On a ball screw's 9.995 mm journal, a bearing's inner ring, 10 mm bore and 14 mm wide, is clamped between the screw's 12 mm shoulder and an 18 mm locknut whose face lies 25 mm from that shoulder. The same piece is wanted on each side of the ring to fill the gaps equally, carrying 1,500 N plus the nut's clamping force at up to 3,000 rpm. The inner ring's land is 15.8 mm in diameter with a 0.5 mm chamfer at its bore, and seals lie just outside the land. On the shoulder side the piece turns inside a fixed 15 mm bore. With two in each cylinder, 1,000 are used a year.

The gap to fill is 25 − 14 = 11 mm, so each spacer is 5.5 mm long. The outside is 14 mm: inside the ring's 15.8 mm land, so it cannot touch a seal, and 0.5 mm clear of the fixed bore all round. On the nut's side the same length keeps the 18 mm locknut away from the seal.

The screw's shoulder is narrow, so the edges are broken by only 0.2 mm. Between 10.45 and 12 mm that leaves 27 mm² of contact, less what the ball track cuts away: upwards of 55 MPa at 1,500 N before clamping, which C45 carries easily.

Faces that are out of parallel would bend the journal when the nut is tightened. The piece is therefore turned and reamed to 10.05 mm, a sliding fit, and both faces are then ground parallel. Blackening protects it.

CAD program (build123d, mm):

```python
"""Spacer."""

import math
from build123d import *

EDGE = 0.3
SHOULDER_EDGE = 0.2
SPACER_D, SPACER_L, SPACER_BORE = 14, 5.5, 10.05  # one on each side of the inner ring


def tube_outline(d, bore, length, c=EDGE):
    return [(d, 0, c), (d, length, c), (bore, length, c), (bore, 0, c)]


def broken(outline):
    """The outline's points, with each chamfered corner as two."""
    points = []
    for k, (d, z, *c) in enumerate(outline):
        if not c or not c[0]:
            points.append((d, z))
            continue
        for other in (outline[k - 1], outline[(k + 1) % len(outline)]):
            share = c[0] / math.hypot((other[0] - d) / 2, other[1] - z)
            points.append((d + share * (other[0] - d), z + share * (other[1] - z)))
    return points


def half_section(outline):
    with BuildSketch(Plane.XZ) as section:
        Polygon(*[(d / 2, z) for d, z in broken(outline)], align=None)
    return section.sketch


d = SPACER_D
inside = SPACER_BORE
length = SPACER_L
c = SHOULDER_EDGE

with BuildPart() as ring:
    revolve(half_section(tube_outline(d, inside, length, c)), axis=Axis.Z)

result = ring.part
```
